A drone's thin formed canopy is lowered over its hub and held by screws at nose and tail only. Along the sides it needs something to guide it down and stop it being pushed in. Four of these go on each aircraft, 80 a year.

Zero is the top face of the hub plate. Two M3 screws enter that plate 8 mm apart, in line with the direction toward the canopy. At a height of 13 mm the canopy's inner face is 16 mm from the point midway between them, and it leans inward by 4° as it rises. Formed shells vary, so expect to move each guide about 1 mm either way. People lower the canopy by eye, up to 5 mm off. A hand on the side presses with about 20 N.

A bent strip is enough for 20 N. I use 5052 sheet, 1.5 mm thick and 12 mm wide, laser cut, folded and anodised. Pressed at 13 mm height, it bends with 20 × 13 = 260 N mm, and the strip's 4.5 mm³ sees 58 MPa, well under yield.

The upright leans 4° with the canopy's wall and stands 0.1 mm behind it, so it supports the skin over a length and not on an edge. Its top 10 mm is bent in by a further 30°. That moves the tip about 5.6 mm inward, which catches a canopy lowered 5 mm off and leads it into place.

The foot is 27 mm long. Both screws share one slot, 13.4 × 3.4 mm, which allows about 1.2 mm of adjustment each way before they are tightened. With two screws in a line the stay cannot turn.

CAD program (CadQuery, mm):

```python
"""Side stay."""

import math
import cadquery as cq

ARM_Z = 380
CLEAR = {3: 3.4, 4: 4.5, 5: 5.5}
PLATE_T = 3
CLAMP_HEIGHT = 18
UPPER_PLATE_Z = ARM_Z + CLAMP_HEIGHT
HUB_TOP = UPPER_PLATE_Z + PLATE_T
SEAM_Z = 399
CANOPY_WALL = 1.5
CANOPY_DRAFT = 4
SIDE_SCREW_Z = 15
STAY_T = 1.5
STAY_WIDTH = 12
STAY_FOOT = 27
STAY_TIP = 7
STAY_GAP = 0.1
STAY_LEAD_IN, STAY_LEAD_ANGLE = 10, 30  # the tips are bent in, and guide the canopy down
STAY_SLOT_X = 16
STAY_SLOT = (13.4, CLEAR[3])


def lean(angle):
    return cq.Vector(math.sin(math.radians(angle)), 0, math.cos(math.radians(angle)))


def strip(line, thickness, width):
    """Bent sheet along a middle line of (x, z), with inside radii of one thickness."""
    path = cq.Wire.makePolygon([cq.Vector(x, 0, z) for x, z in line]).fillet(1.5 * thickness)
    x, z = line[0]
    return cq.Workplane("YZ", origin=(x, 0, z)).rect(width, thickness).sweep(path)


STAY_BEHIND = CANOPY_WALL + STAY_GAP + STAY_T / 2
STAY_LEAN = lean(CANOPY_DRAFT)
SIDE_STAY_RISE = (SEAM_Z + SIDE_SCREW_Z - HUB_TOP - STAY_BEHIND * STAY_LEAN.x - STAY_T / 2) / STAY_LEAN.z
SIDE_STAY_TIP = cq.Vector(0, 0, STAY_T / 2) + STAY_LEAN * (SIDE_STAY_RISE + STAY_TIP)
SIDE_STAY_END = SIDE_STAY_TIP + lean(CANOPY_DRAFT + STAY_LEAD_ANGLE) * STAY_LEAD_IN
SIDE_STAY_LINE = [(STAY_FOOT, STAY_T / 2), (0, STAY_T / 2), (SIDE_STAY_TIP.x, SIDE_STAY_TIP.z), (SIDE_STAY_END.x, SIDE_STAY_END.z)]

slot = cq.Workplane("XY").pushPoints([(STAY_SLOT_X, 0)]).slot2D(*STAY_SLOT).extrude(STAY_T)

result = strip(SIDE_STAY_LINE, STAY_T, STAY_WIDTH).cut(slot)
```
